A small table bug, shaken along by a motor, needs six feet under its round cell holder, 2,000 times a year. Take the middle of the holder's flat underside as origin, nose toward −y: two stand-offs, 1.5 mm across and 1.5 mm long, point down at x = ±8.0, y = −4.6, and the table lies 10 to 12 mm below. The piece also seats the motor, a 4 mm can lying lengthwise on the centre line from y = −4.5 to 3.7, whose 3.8 mm weight spins ahead of it to y = −9.8 and must clear everything by 0.5 mm. A terminal 0.8 mm wide comes down at y = 8.2 and is soldered after the piece is on. The bug weighs up to 8 g, should look squat, at most 40 mm over the feet, and its owner tunes it with scissors.

Scissors and nearby solder joints ask for an insulating sheet that cuts easily: white rigid PVC, 0.8 mm, die-cut and bent hot.

- **Pad:** 18.8 mm wide, with 1.7 mm holes for the stand-offs.
- **Motor seat:** a bridge 3.8 mm long in y. Four fingers bend down from its edges, 4.2 mm apart, and reach 1 mm past the can's widest line. Their tips are rounded to lead the can in.
- **Bays:** 11 mm wide, ahead of the bridge and behind it. Without the front one the weight would turn 0.1 mm below the sheet. Without the rear one the PVC would end 0.6 mm from the terminal being soldered.
- **Legs:** three a side on a common 80° bend, which keeps the span to 34.4 mm. They taper to toes of R 0.5.
- **Strength:** a third of 8 g on one foot acts 4.6 mm from the ankle's bend, where the front leg is 3 mm wide. At rest that gives 0.026 x 4.6 / (3 x 0.8² / 6) = 0.4 MPa.
- **Slits:** they end in R 0.75, so that two cutting rules fit and no sharp root starts a crack.

CAD program (FreeCAD, mm):

```python
"""Beetle legs."""

from math import acos, atan2, cos, degrees, hypot, pi, radians, sin, tan
import FreeCAD as App
import Part
from FreeCAD import Vector

SIDES = (-1, 1)
PEG_CIRCLE_D, PEG_ANGLE = 18.5, 60
PEGS = [(side * PEG_CIRCLE_D / 2 * sin(radians(PEG_ANGLE)), -PEG_CIRCLE_D / 2 * cos(radians(PEG_ANGLE))) for side in SIDES]
BEND_R, CORNER_R = 1, 0.5
SLIT_R = 0.75  # the slits end 1.5 wide, which leaves room for two cutting rules
PEG_HOLE_D = 1.7
BEETLE_LEGS = dict(sheet=0.8, height=10.7, pad_x=9.4, skirt=1.1, ankle_x=13.5, motor=True, legs=[
    dict(hip=(-8.3, -3.7), ankle=(-7.2, -4.6), tip=(16.7, -6.7, 0.5)),
    dict(hip=(-2.3, 1.5), ankle=(-2.4, 0.6), tip=(16.7, -1.7, 0.5)),
    dict(hip=(2.9, 7.5), ankle=(3.2, 6.4), tip=(16.7, 4.1, 0.5))])
BRIDGE_Y, BAY_W = (-2, 1.8), 11
FINGER_W, FINGER_L, FINGER_PLAY = 1.8, 2, 0.1
MOTOR_D = 4
FINGER_X = MOTOR_D / 2 + FINGER_PLAY


def rounded_face(corners):
    """A flat polygon, given as its corners, each with the radius that rounds it (0 for sharp)."""
    bends = []
    for i, (point, radius) in enumerate(corners):
        if not radius:
            bends.append([point])
            continue
        back = (corners[i - 1][0] - point).normalize()
        ahead = (corners[(i + 1) % len(corners)][0] - point).normalize()
        half = back.getAngle(ahead) / 2
        inward = (back + ahead).normalize()
        bends.append([point + back * (radius / tan(half)),
                      point + inward * (radius / sin(half) - radius),
                      point + ahead * (radius / tan(half))])
    edges = []
    for i, bend in enumerate(bends):
        edges.append(Part.LineSegment(bends[i - 1][-1], bend[0]).toShape())
        if len(bend) == 3:
            edges.append(Part.Arc(*bend).toShape())
    return Part.Face(Part.Wire(edges))


def leg_slope(legs):
    """The angle by which the legs bend down at the hip and back at the ankle, the straight length between, and the length of each bend."""
    turn = 2 * BEND_R + legs["sheet"]  # between the centres of the two bends, square to the leg
    run, drop = legs["ankle_x"] - legs["pad_x"], legs["height"] - legs["sheet"] - turn
    length = (run ** 2 + drop ** 2 - turn ** 2) ** 0.5
    angle = atan2(drop, run) + atan2(turn, length)
    return degrees(angle), length, angle * turn / 2


def leg_edges(legs, leg, run):
    """y of a leg's two edges that far down its shank; they run straight from the hip to the end of the ankle's bend."""
    _, length, arc = leg_slope(legs)
    return [a + (b - a) * run / (length + arc) for a, b in zip(leg["hip"], leg["ankle"])]


def toe_tip(legs, leg):
    """A toe's round tip, measured from the ankle: centre, radius, and the angles at which the toe's edges touch it."""
    x, y, r = leg["tip"][0] - legs["ankle_x"], *leg["tip"][1:]
    angles = [atan2(y - edge, x) + side * (pi - acos(r / hypot(x, y - edge))) for edge, side in zip(leg["ankle"], SIDES)]
    return Vector(x, y, 0), r, angles


def pad_edges(legs):
    """The right half of the pad's front and rear edge, each as its rounded corners from the middle outward."""
    front, rear = legs["legs"][0]["hip"][0], legs["legs"][-1]["hip"][1]
    return [[(BAY_W / 2, bay), (BAY_W / 2, edge)] if legs["motor"] and bay != edge else [] for bay, edge in zip(BRIDGE_Y, (front, rear))]


def turned(plane, axis, angle):
    """A plane swung about a bend's axis, which runs along y."""
    return App.Placement(Vector(0, 0, 0), App.Rotation(Vector(0, 1, 0), angle), axis) * plane


def motor_finger(sheet, y, way):
    """A finger on the bridge's edge at y, bent down beside the motor; its rounded tip leads the can in."""
    root, inner, outer = y - way * sheet, y + way * BEND_R, y + way * (BEND_R + sheet)
    low = -sheet - BEND_R - FINGER_L
    path = [(root, 0, 0), (outer, 0, BEND_R + sheet), (outer, low, 0),
            (inner, low, 0), (inner, -sheet, BEND_R), (root, -sheet, 0)]
    finger = rounded_face([(Vector(FINGER_X, v, z), r) for v, z, r in path]).extrude(Vector(FINGER_W, 0, 0))
    tip_edges = [e for e in finger.Edges if e.BoundBox.ZMax < low + 0.01 and e.BoundBox.XLength < 0.01]
    return finger.makeFillet(CORNER_R, tip_edges)


legs = BEETLE_LEGS

t, pad_x, skirt = legs["sheet"], legs["pad_x"], legs["skirt"]
front, rear = legs["legs"][0]["hip"][0], legs["legs"][-1]["hip"][1]
angle, length, _ = leg_slope(legs)
hip, hip_axis = App.Placement(Vector(pad_x, 0, 0), App.Rotation()), Vector(pad_x, 0, -t - BEND_R)
foot = App.Placement(Vector(legs["ankle_x"], 0, t - legs["height"]), App.Rotation())
ankle_axis = foot.Base + Vector(0, 0, BEND_R)
front_corners, rear_corners = pad_edges(legs)


def section(plane, y0, y1):
    return Part.makePolygon([plane.multVec(Vector(0, y, z)) for y, z in ((y0, 0), (y1, 0), (y1, -t), (y0, -t), (y0, 0))])


edge = [(x, y, CORNER_R) for x, y in front_corners]
edge += [(pad_x, front, 0), (pad_x, rear, 0)]
edge += [(x, y, CORNER_R) for x, y in rear_corners[::-1]]
edge = [(0, edge[0][1], 0), *edge, (0, edge[-1][1], 0)]
pad = rounded_face([(Vector(x, y, 0), r) for x, y, r in edge]).extrude(Vector(0, 0, -t))
pad = pad.cut(Part.makeCylinder(PEG_HOLE_D / 2, t, Vector(*PEGS[1], -t)))

parts = []
if legs["motor"]:
    parts += [motor_finger(t, y, way) for y, way in zip(BRIDGE_Y, SIDES)]
parts.append(Part.Face(section(hip, front, rear)).revolve(hip_axis, Vector(0, 1, 0), angle))

edge = []
for leg in legs["legs"]:
    root, low = leg_edges(legs, leg, skirt), leg_edges(legs, leg, length)
    # round roots against fatigue cracks
    edge += [(skirt, root[0], SLIT_R), (length, low[0], 0), (length, low[1], 0), (skirt, root[1], SLIT_R)]
edge = [(0, front, 0), *edge[1:-1], (0, rear, 0)]
shanks = rounded_face([(Vector(x, y, 0), r) for x, y, r in edge]).extrude(Vector(0, 0, -t))
shanks.Placement = turned(hip, hip_axis, angle)
parts.append(shanks)

for leg in legs["legs"]:
    low = leg_edges(legs, leg, length)
    bend = [section(turned(foot, ankle_axis, angle * (1 - f)), *[a + (b - a) * f for a, b in zip(low, leg["ankle"])])
            for f in (0, 0.25, 0.5, 0.75, 1)]
    parts.append(Part.makeLoft(bend, True, False, False, 8))

    centre, radius, (start, end) = toe_tip(legs, leg)
    tip = [centre + Vector(cos(a), sin(a), 0) * radius for a in (start, (start + end) / 2, end)]
    sides = Part.makePolygon([tip[2], Vector(0, leg["ankle"][1], 0), Vector(0, leg["ankle"][0], 0), tip[0]])
    toe = Part.Face(Part.Wire([Part.Arc(*tip).toShape(), *sides.Edges])).extrude(Vector(0, 0, -t))
    toe.Placement = foot
    parts.append(toe)

sheet = pad.multiFuse(parts).removeSplitter()
result = sheet.fuse(sheet.mirror(Vector(0, 0, 0), Vector(1, 0, 0))).removeSplitter()
Part.show(result)
```
